Each end of a magnet rotor needs a plate that holds the magnets in endwise and gives metal to remove when the rotor is balanced. It sits on an 18.06 mm shaft seat against a 35 mm steel core, pushed on from one end; the magnets lie on the core between diameters 35 and 41.6, and the stator's bore round them is 43 mm. The rotor turns at up to 5,000 rpm, the front plate also fills the 3 mm between a 21 mm shaft shoulder and the core, and 10,000 plates are needed a year.

The plate lies at the ends of the magnets, and steel there would short part of their field, so it has to be non-magnetic. Brass C360 is that, it is dense, and it cuts quickly. One set-up on the lathe turns the plate and parts it off the bar.

The outside is 39.5 mm. That overlaps the magnets by about 2 mm of their 3.3 mm thickness, and still leaves 1.75 mm to the stator's bore. The shoulder sets the thickness at 3 mm, which leaves metal for balancing: a 4 mm hole milled 2 mm deep with a flat bottom takes out 0.2 g (a common drill's point, 1.2 mm longer, would break through to the core), which at a radius of 15 mm corrects about 3 g mm.

The 18 mm bore grips the seat with 0.06 mm of interference, so the plate needs no other fixing. A 0.5 mm chamfer on the leading side of the bore starts it on the shaft.

The part in build123d (millimetres):

```python
"""Balance plate."""

from build123d import *

LEAD_IN = 0.5
CORE_BORE = 18
PLATE_D, PLATE_T = 39.5, 3


def outline(corners, plane=Plane.XY):
    """A polygon through corners (x, y) or (x, y, radius)."""
    with BuildSketch(plane) as sketch:
        with BuildLine():
            Polyline([c[:2] for c in corners], close=True)
        make_face()
        for x, y, radius in (c for c in corners if len(c) > 2):
            fillet(sketch.vertices().sort_by_distance((x, y, 0))[0], radius)
    return sketch.sketch


def section(corners):
    """Half section of a round piece through corners (diameter, z); a third figure chamfers an outside corner and rounds an inside one; a negative one rounds either."""
    points = [Vector(c[0] / 2, c[1]) for c in corners]
    sense = sum(a.cross(b).Z for a, b in zip(points, points[1:] + points[:1]))
    drawn = []
    for k, (corner, here) in enumerate(zip(corners, points)):
        back, on = (points[k - 1] - here).normalized(), (points[(k + 1) % len(points)] - here).normalized()
        if len(corner) == 2:
            drawn.append((here.X, here.Y))
        elif corner[2] > 0 and on.cross(back).Z * sense > 0:
            drawn += [tuple(here + way * corner[2])[:2] for way in (back, on)]
        else:
            drawn.append((here.X, here.Y, abs(corner[2])))
    return outline(drawn, Plane.XZ)


PLATE_CORNERS = [(CORE_BORE, 0, LEAD_IN), (PLATE_D, 0, 0.3), (PLATE_D, PLATE_T), (CORE_BORE, PLATE_T)]

with BuildPart() as part:
    revolve(section(PLATE_CORNERS), Axis.Z)

result = part.part
```
